Design the visible centre of a small robot car's wheel. It takes the drive from a coupling and passes it to a two-piece hub, which it also centres and clamps. Positions run along the axis from the wheel's middle plane, outward positive.

- Coupling: hexagon bar, 7 across flats, from -12.2 to 3.8, with an M2.5 thread, 5.5 deep, in its outer end. A set screw sticks out of it between -10.4 and -8.4.
- Hub webs: -1.5 to 1.5 together, bore 11.6, three 2.4 holes at radius 8.6, 120° apart.
- Hub drum: inner radius 13.3 at 1.5, opening slightly to its rim at 13. Nothing may stand out past the rim.
- Torque 0.064 N m, reversing; wheel load 2.5 N.
- One screw from outside must free the whole wheel.
- 8,000 a year, indoors.

One moulding can be socket, pilot and face together. PA6 is tough enough for a reversing hexagon and for thread-forming screws.

The stem is 11.4 thick and starts at -5, clear of the set screw, so it passes both hub webs with 0.2 of play. Its hexagon socket is 8.8 deep, 7.15 across flats at the floor and drafted 0.6° to release. At least 1.4 of wall stays outside the corners behind the lead-in.

A 2 mm floor lies between the coupling's end and the wheel screw's head, which sinks into a 5.6 well.

Three bosses reach down to the outer web. Tapping screws through the hub's holes pull both webs against them. At stall each passes 64 / (3 × 8.6) = 2.5 N, and a rib ties it to the stem.

The face is a 1.5 disc of radius 13.2 with six ribbed spokes. Three of them stand over the bosses. The ribs end at 10.7, inside the rim.

The model, in FreeCAD:

```python
"""Wheel centre. The silver spoked face; its stem pilots the hub and is screwed onto the coupling."""

import FreeCAD as App
import Part
from FreeCAD import Vector
from math import asin, cos, hypot, pi, radians, sin, tan

TRACK = 90
DRAFT, BORE_DRAFT, ROOT_FILLET = 1, 0.6, 0.5
WEB = 1.5
HUB_SCREWS = 3
SCREW_CIRCLE = 8.6
SHAFT_L = 9.3
MOTOR_X = 29  # of the gearbox's face
COUPLING_AF = 7
COUPLING_L = 16
SHAFT_IN = 5.5
COUPLING_Z = MOTOR_X + SHAFT_L - SHAFT_IN - TRACK / 2  # in the wheel
CENTRE_R, CENTRE_Z, CENTRE_T = 13.2, 8.5, 1.5
SPOKES, SPOKE_W, WINDOW_IN_R, WINDOW_OUT_R, WINDOW_CORNER = 6, 4.8, 6.5, 11.6, 0.7
RIB_W, RIB_H, NAVE_R = 1.8, 0.7, 4
STEM_D, STEM_END, STEM_LEAD = 11.4, -5, 0.4  # pilots the hub halves
SOCKET_PLAY, STEM_FLOOR, WHEEL_SCREW_HOLE, WHEEL_SCREW_WELL = 0.15, 2, 2.9, 5.6
FLOOR_Z = COUPLING_Z + COUPLING_L
BOSS_D, BOSS_PILOT, BOSS_RIB = 4.4, 1.75, 1.4  # for 2.2 tapping screws
ORIGIN, UP = Vector(0, 0, 0), Vector(0, 0, 1)


def polar(shape, count):
    return [shape.rotated(ORIGIN, UP, i * 360 / count) for i in range(count)]


def rib_outline(inset, z):
    """The nave and its ribs, drawn in by inset, with inner corners of that radius."""
    turn = App.Rotation(UP, 360 / SPOKES)
    a = asin(RIB_W / 2 / NAVE_R)
    r, half = NAVE_R - inset, RIB_W / 2 - inset
    corner = Vector(NAVE_R * cos(a), NAVE_R * sin(a), z)
    mid_a = 1.25 * pi + a / 2
    tip = Vector(WINDOW_OUT_R + 0.6 - inset, half, z)
    side = Vector(corner.x, half, z)
    mid = corner + Vector(inset * cos(mid_a), inset * sin(mid_a), 0)
    nave = Vector(r * cos(a), r * sin(a), z)
    nave_mid = Vector(r * cos(pi / SPOKES), r * sin(pi / SPOKES), z)
    # the same points on the near side of the next rib
    tip2, side2, mid2, nave2 = (turn.multVec(Vector(p.x, -p.y, p.z)) for p in (tip, side, mid, nave))
    edges = [
        Part.LineSegment(tip, side).toShape(),
        Part.Arc(side, mid, nave).toShape(),
        Part.Arc(nave, nave_mid, nave2).toShape(),
        Part.Arc(nave2, mid2, side2).toShape(),
        Part.LineSegment(side2, tip2).toShape(),
        Part.LineSegment(tip2, turn.multVec(tip)).toShape(),
    ]
    return Part.Wire([e.rotated(ORIGIN, UP, i * 360 / SPOKES) for i in range(SPOKES) for e in edges])


def hexagon(flat_r, z):
    r = flat_r / cos(pi / 6)
    return Part.makePolygon([Vector(r * cos(i * pi / 3), r * sin(i * pi / 3), z) for i in (0, 1, 2, 3, 4, 5, 0)])


top = CENTRE_Z + CENTRE_T
boss_h, lean = CENTRE_Z - WEB, tan(radians(DRAFT))

# spoked disc
base = Vector(0, 0, CENTRE_Z)
windows = Part.makeCylinder(WINDOW_OUT_R, CENTRE_T, base).cut(Part.makeCylinder(WINDOW_IN_R, CENTRE_T, base))
spoke = Part.makeBox(CENTRE_R, SPOKE_W, CENTRE_T, Vector(0, -SPOKE_W / 2, CENTRE_Z))
for s in polar(spoke, SPOKES):
    windows = windows.cut(s)
centre = Part.makeCylinder(CENTRE_R, CENTRE_T, base).cut(windows)
corners = [
    e for e in centre.Edges
    if e.BoundBox.ZLength > CENTRE_T / 2 and hypot(e.CenterOfMass.x, e.CenterOfMass.y) < CENTRE_R - 1
]
centre = centre.makeFillet(WINDOW_CORNER / 2, corners)

# the inner corners of the ribs start almost sharp and widen upwards
ribs = Part.makeLoft([rib_outline(0.002, top), rib_outline(RIB_H * tan(radians(25)), top + RIB_H)], True, True)

# stem
tip_r, root_r = (STEM_D / 2 + z * tan(radians(BORE_DRAFT)) for z in (STEM_END + STEM_LEAD, CENTRE_Z))
lead = Part.makeCone(tip_r - STEM_LEAD, tip_r, STEM_LEAD, Vector(0, 0, STEM_END))
stem = Part.makeCone(tip_r, root_r, CENTRE_Z - STEM_END - STEM_LEAD, Vector(0, 0, STEM_END + STEM_LEAD))
centre = centre.multiFuse([stem, lead]).removeSplitter()
root = [e for e in centre.Edges if isinstance(e.Curve, Part.Circle) and abs(e.Curve.Radius - root_r) < 0.01]
centre = centre.makeFillet(ROOT_FILLET, root)

# screw bosses, each with a rib to the stem
boss = Part.makeCone(BOSS_D / 2, BOSS_D / 2 + boss_h * lean, boss_h, Vector(SCREW_CIRCLE, 0, WEB))
low, high = BOSS_RIB / 2, BOSS_RIB / 2 + boss_h * lean
x = SCREW_CIRCLE / 2
boss_rib = Part.Face(Part.makePolygon([
    Vector(x, -low, WEB), Vector(x, low, WEB), Vector(x, high, CENTRE_Z), Vector(x, -high, CENTRE_Z), Vector(x, -low, WEB),
])).extrude(Vector(SCREW_CIRCLE / 2, 0, 0))
boss = boss.fuse(boss_rib)
centre = centre.multiFuse([ribs] + polar(boss, HUB_SCREWS)).removeSplitter()

pilot = Part.makeCone(BOSS_PILOT / 2 + 0.03, BOSS_PILOT / 2 - 0.04, boss_h, Vector(SCREW_CIRCLE, 0, WEB))
for p in polar(pilot, HUB_SCREWS):
    centre = centre.cut(p)

# screw well, coupling socket with its lead-in, and screw hole
well_h = top + RIB_H - FLOOR_Z - STEM_FLOOR
well = Part.makeCone(WHEEL_SCREW_WELL / 2, WHEEL_SCREW_WELL / 2 + well_h * lean, well_h, Vector(0, 0, FLOOR_Z + STEM_FLOOR))
socket_r = (COUPLING_AF + SOCKET_PLAY) / 2
socket = Part.makeLoft([
    hexagon(socket_r + (FLOOR_Z - STEM_END) * tan(radians(BORE_DRAFT)), STEM_END),
    hexagon(socket_r, FLOOR_Z),
], True, True)
socket_lead = Part.makeCone(COUPLING_AF / 2 + 2 * STEM_LEAD, COUPLING_AF / 2, 2 * STEM_LEAD, Vector(0, 0, STEM_END))
screw_hole = Part.makeCylinder(WHEEL_SCREW_HOLE / 2, STEM_FLOOR, Vector(0, 0, FLOOR_Z))
for tool in (well, socket, socket_lead, screw_hole):
    centre = centre.cut(tool)

result = centre.removeSplitter()
Part.show(result)
```
